A drone of 58 kg lands on two tubular skids. Where the skids rise off the ground in their middles, they need tying together so that a hard landing doesn't spread them.

- Skids: 22.2 mm tubes, parallel here, with centre lines 183 mm to either side of the aircraft's middle.
- Each skid has a vertical M5 bolt through its centre line; the brace lies against the underside.
- Load: about 110 N of pull in a 3 g landing.
- A spreading disc throws granules outward below the brace. Nothing may hang more than 25 mm below the skid's underside.
- Outdoors, with fertilizer dust and daily hosing; water must not stay inside.
- 40,000 a year.

The pull is small, so the job is to join two round tubes cheaply and stay stiff between them. I use one piece of 6061-T6 tube, 19.05 × 1.2 mm and 392 mm long, with both ends pressed flat. That needs no welded lugs or end fittings. The folds close to almost no inner radius and would crack in T6, so the tube is pressed annealed (temper O), and only then solution-treated and aged to T6.

Each flat is 32 mm long, 2.4 mm thick and about 29 mm wide. It starts 8 mm inboard of the skid tube, so the skid bears on flat metal only. A taper of 23 mm leads back to the full round. Beside the 5.5 mm bolt hole, (29 − 5.5) × 2.4 = 56 mm² remains, which 110 N loads to 2 MPa.

Pressed ends still let water in, so a 4 mm hole in the underside near each taper drains the tube. Anodising protects it against fertilizer.

The part in build123d (millimetres):

```python
"""Cross brace. A tube with both ends pressed flat."""

import math
from build123d import *

ADD = Mode.ADD
CUT = Mode.SUBTRACT
UP, DOWN = (0, 0, 1), (0, 0, -1)
CLEAR = {3: 3.4, 4: 4.5, 5: 5.5, 6: 6.6}  # ISO 273 medium


def both(*points):
    """Each point and its mirror image across x = 0."""
    return [(s * p[0], *p[1:]) for p in points for s in (1, -1)]


FRONT_FLOOR = 462
REAR_RIM = 348
FRONT_LEG, REAR_LEG, LEG_SOCKET = (100, 282), (138, -247), 40
SKID_D = 22.225
FOOT_RUBBER = 3
SKID_LOW = SKID_D / 2 + FOOT_RUBBER
SKID = [(*FRONT_LEG, FRONT_FLOOR + LEG_SOCKET), (*FRONT_LEG, 440), (146, 388, 300), (195, 378, SKID_LOW), (195, 240, SKID_LOW), (183, 152, 116), (183, -143, 98),
        (195, -222, SKID_LOW), (195, -370, SKID_LOW), (*REAR_LEG, 325), (*REAR_LEG, REAR_RIM + LEG_SOCKET)]
BRACE_D = 19.05
BRACE_WALL = 1.2
BRACE_FLAT = 32
BRACE_OVER = 13


def outline(points, radius=0):
    """A polygon; a third number in a point is that corner's own radius."""
    face = Face(Wire.make_polygon([p[:2] for p in points]))
    for p in points:
        if r := p[2] if len(p) > 2 else radius:
            face = face.fillet_2d(r, [face.vertices().sort_by_distance((*p[:2], 0))[0]])
    return face


def hole(at, along, d, depth, **more):
    return dict(at=tuple(at), along=tuple(along), d=d, depth=depth, **more)


def drill(holes):
    """Cuts a table of holes; threads stand at their major diameter."""
    for h in holes:
        r, depth = h.get("ream", h["d"]) / 2, h["depth"]
        mouth = [(h["tap"] / 2, 0), (h["tap"] / 2, h["tap_depth"]), (r, h["tap_depth"])] if "tap" in h else [(r, 0)]
        section = outline([(0, 0), *mouth, (r, depth), (0, depth + (0 if "angle" in h else 0.6 * r))])
        add(Plane(h["at"], z_dir=h["along"]).location * Solid.revolve(Plane.XZ * section, 360, Axis.Z), mode=CUT)


def cross_brace_holes():
    """For the bolts, and two that drain it."""
    return [hole(p, DOWN, CLEAR[5], 2 * BRACE_WALL + 1) for p in both((SKID[5][0], 0, BRACE_WALL))] + [hole(p, UP, 4, 4) for p in both((130, 0, -BRACE_D / 2))]


end = SKID[5][0] + BRACE_OVER
flat, full, width = end - BRACE_FLAT, end - BRACE_FLAT - 1.2 * BRACE_D, math.pi * (BRACE_D - BRACE_WALL) / 2 + BRACE_WALL
with BuildPart() as brace:
    for less, mode in ((0, ADD), (2 * BRACE_WALL - 0.02, CUT)):
        with BuildSketch(Plane.YZ.offset(full)) as tube:
            SlotOverall(BRACE_D - less + 0.02, BRACE_D - less)
        with BuildSketch(Plane.YZ.offset(flat)) as pressed:
            SlotOverall(width - less, 2 * BRACE_WALL - less)
        loft(ruled=True, mode=mode)
        extrude(tube.sketch, -full, mode=mode)
        if mode == ADD:
            extrude(pressed.sketch, BRACE_FLAT)
    mirror(about=Plane.YZ)
    drill(cross_brace_holes())

result = brace.part
```
